We need the block that carries one robot finger and its screw drive; 2,000 a year. Datum: knuckle pin, y to the palm, z to the fingertip.

The finger's fork, 8 wide inside, turns on the pin's 3.5 mm bush, and its heel stops at z −3.5 behind the pin. Two links, 3.8 apart, hang on a 4 mm bush at (−4, 6.5). A 4 mm screw lies on the z axis. Its far end runs in a 3.5 mm bush from z −8.7 up, 3.3 long. Its thrust bearing, 10 × 4, fills z −40 to −36. The motor's coupling enters at z −44.5: M10.5 × 0.5, then a 10 mm journal.

The nut is 7.3 wide with its back at y −3.06 and travels from z −8.9 to −33. Its tail's wings, 9.2 across, run at y 5.9 to 7.26, down to z −43.4. The palm's seat is 12.1 wide, at y −6, with screws at z −13 and −30.

Nut pull 780 N; wings lift with 430 N.

Bearing seats, nut guide and knuckle must all line up with the screw, so one block of 7075 holds them. It is milled from bar, with the bearing seats cut in one pass, and hard anodised because a bronze nut slides in it.

The seat allows 12 mm of width. The guide is 7.4 mm wide and leaves walls of 2.3 mm. A T-slot, 9.4 mm wide, holds the nut's wings down under 1.1 mm lips. The lips are cut away below z −42.6, where the wings enter.

The thrust bearing bears on a shoulder at z −36. Only 1.4 mm separates it from the guide, but the side walls and the floor stand behind its rim. The coupling's thread leaves just 0.75 mm of wall at each side, the price of a 12 mm block, and only 0.55 mm under the T-slot, whose floor lies at y 5.8.

At the top a 7.7 mm neck carries the knuckle bush and a 3.5 mm tongue the link bush. The palm side slopes away to clear the folded finger. Two M2.5 threads in the floor take the screws from behind.

CAD program (build123d, mm):

```python
"""Knuckle bracket."""

import math
from dataclasses import dataclass
from build123d import *

BUSH_D = 3.5
LINK_BUSH_D = 4
SHORT_BUSH = 3.3
NECK = 7.7
TONGUE = 3.5
ANCHOR = (-4, 6.5)
ANCHOR_R = 3
HEEL = 3.5
LUG_R = 2.9
FINE_PITCH = 0.5
THRUST = {"Finger": (5, 10, 4), "Thumb": (3, 8, 3.5)}  # thrust ball bearings F5-10M and F3-8M: bore, outside, height; they bear 830 and 590 N at rest
ADAPTER_D = THRUST["Finger"][1]
HEAD_END = 6
ADAPTER_THREAD_D = ADAPTER_D + FINE_PITCH
ADAPTER_THREAD = (2.8, 4.8)
ADAPTER_FLANGE = (11.8, 1.5)
BRACKET_W, BRACKET_BACK, BRACKET_FRONT, BRACKET_END = 12, -6, 8.4, -44.5
MOTOR_FACE = BRACKET_END - ADAPTER_FLANGE[1]
SCREW_D = 4
GUIDE_W, GUIDE_FLOOR, GUIDE_BOTTOM, GUIDE_TOP = 7.4, -3.1, -34.6, -8.7
TRACK_W = 9.4
TRACK = (5.8, 7.3)
TRACK_TOP = -22
BRACKET_SCREWS, TAIL_STEP, TRACK_MOUTH = (-13, -30), 0.6, -42.6
X, Y, Z = Vector(1, 0, 0), Vector(0, 1, 0), Vector(0, 0, 1)
CUT = Mode.SUBTRACT
COARSE = {1.6: 0.35, 2: 0.4, 2.5: 0.45, 3: 0.5, 4: 0.7}


def plus(a, b):
    return a[0] + b[0], a[1] + b[1]


def toward(at, z_dir, x_dir=None):
    return Location(Plane(at, x_dir=x_dir, z_dir=z_dir))


def outline(corners):
    """A polygon; a third number rounds that corner."""
    with BuildSketch() as sketch:
        with BuildLine():
            Polyline([c[:2] for c in corners], close=True)
        make_face()
        for u, v, radius in (c for c in corners if len(c) == 3):
            fillet(sketch.vertices().sort_by_distance((u, v, 0))[0], radius)
    return sketch.sketch


def oblong(u0, u1, v0, v1, radius=0):
    return outline([(*c, radius) if radius else c for c in ((u0, v0), (u1, v0), (u1, v1), (u0, v1))])


def discs(r, *centres):
    with BuildSketch() as sketch:
        with Locations(*centres):
            Circle(r)
    return sketch.sketch


def prism(sketch, axis, start, end, mode=Mode.ADD):
    """Extrudes a sketch of (y, z) along X, of (x, z) along Y, or of (x, y) along Z."""
    plane = {Axis.X: Plane.YZ.offset(start), Axis.Y: Plane.XZ.offset(-start), Axis.Z: Plane.XY.offset(start)}[axis]
    return extrude(plane * sketch, end - start, dir=axis.direction, mode=mode)


def across(sketch, width, mode=Mode.ADD):
    return prism(sketch, Axis.X, -width / 2, width / 2, mode)


def turned(profile, mode=Mode.ADD):
    """Revolves (r, z) corners about Z."""
    return revolve(Plane.XZ * outline(profile), Axis.Z, mode=mode)


@dataclass
class Bore:
    """A hole from its mouth inward. tap: length of thread; sink: diameter of a countersink or lead-in; flat: no drill point; lead: a nut's pitch."""
    at: tuple
    along: Vector
    d: float
    depth: float
    tap: float = 0
    ream: bool = False
    sink: float = 0
    flat: bool = False
    lead: float = 0

    @property
    def pitch(self):
        return self.lead or COARSE.get(self.d, FINE_PITCH)

    @property
    def core(self):
        return self.d - self.pitch if self.tap else self.d


def drilled(bores):
    for b in bores:
        r, core = b.d / 2, b.core / 2
        mouth = [(b.sink / 2, 0), (r, b.sink / 2 - r)] if b.sink else [(r, 0)]
        thread = [(r, b.tap), (core, b.tap)] if b.tap else []
        profile = [(0, 0), *mouth, *thread, (core, b.depth), (0, b.depth + (0 if b.flat else core * math.tan(math.radians(20))))]
        add(toward(b.at, b.along) * turned(profile, Mode.PRIVATE), mode=CUT)


def cross_hole(at, d, width):
    """A reamed pin hole along x, right through that width."""
    return Bore((width / 2, *at), -X, d, width + 1, ream=True, sink=d + 0.3)


FINGER_SEAT = MOTOR_FACE + HEAD_END + THRUST["Finger"][2] - BRACKET_END
ADAPTER_TAP = MOTOR_FACE + ADAPTER_THREAD[1] + FINE_PITCH - BRACKET_END
BRACKET_BORES = [
    cross_hole((0, 0), BUSH_D, NECK), cross_hole(ANCHOR, LINK_BUSH_D, TONGUE),
    Bore((0, 0, BRACKET_END), Z, ADAPTER_D, FINGER_SEAT, ream=True, flat=True, sink=ADAPTER_THREAD_D + 0.1),
    Bore((0, 0, BRACKET_END), Z, ADAPTER_THREAD_D, ADAPTER_TAP + 0.1, tap=ADAPTER_TAP, flat=True),
    Bore((0, 0, BRACKET_END + FINGER_SEAT), Z, SCREW_D + 0.4, 2), Bore((0, 0, GUIDE_TOP), Z, BUSH_D, SHORT_BUSH + 0.8, ream=True),
    *(Bore((0, GUIDE_FLOOR, z), -Y, 2.5, 5, tap=4) for z in BRACKET_SCREWS)]
BRACKET_SLOPE = [(-2, -HEEL), (BRACKET_FRONT, -14.8)]

with BuildPart() as part:
    across(outline([(BRACKET_BACK, BRACKET_END), (BRACKET_FRONT, BRACKET_END), *BRACKET_SLOPE[::-1], (BRACKET_BACK, -HEEL)]), BRACKET_W)
    across(discs(LUG_R, (0, 0)) + outline([(BRACKET_BACK, -13), (5, -13), (5, -5, 2), (2.6, 1.1), (BRACKET_BACK, 1.1)]), NECK)
    across(discs(ANCHOR_R, ANCHOR) + outline([(BRACKET_BACK, 0), (2.4, 0), (2, 2), *(plus(ANCHOR, polar(ANCHOR_R, a)) for a in (50, 185)), (BRACKET_BACK, 1.1)]), TONGUE)
    prism(oblong(-GUIDE_W / 2, GUIDE_W / 2, GUIDE_BOTTOM, GUIDE_TOP, 1.3), Axis.Y, GUIDE_FLOOR, BRACKET_FRONT, CUT)
    prism(oblong(-GUIDE_W / 2, GUIDE_W / 2, GUIDE_BOTTOM - TAIL_STEP, GUIDE_TOP, 1.3), Axis.Y, TRACK[0] - TAIL_STEP, BRACKET_FRONT, CUT)
    prism(oblong(-GUIDE_W / 2, GUIDE_W / 2, BRACKET_END, TRACK_TOP), Axis.Y, TRACK[0], BRACKET_FRONT, CUT)
    prism(oblong(-TRACK_W / 2, TRACK_W / 2, BRACKET_END, TRACK_TOP) + discs(TRACK_W / 2, (0, TRACK_TOP)), Axis.Y, *TRACK, CUT)
    across(oblong(TRACK[1], BRACKET_FRONT, BRACKET_END, TRACK_MOUTH), BRACKET_W, CUT)  # the nut's wings enter here, beyond its stroke
    drilled(BRACKET_BORES)

result = part.part
```
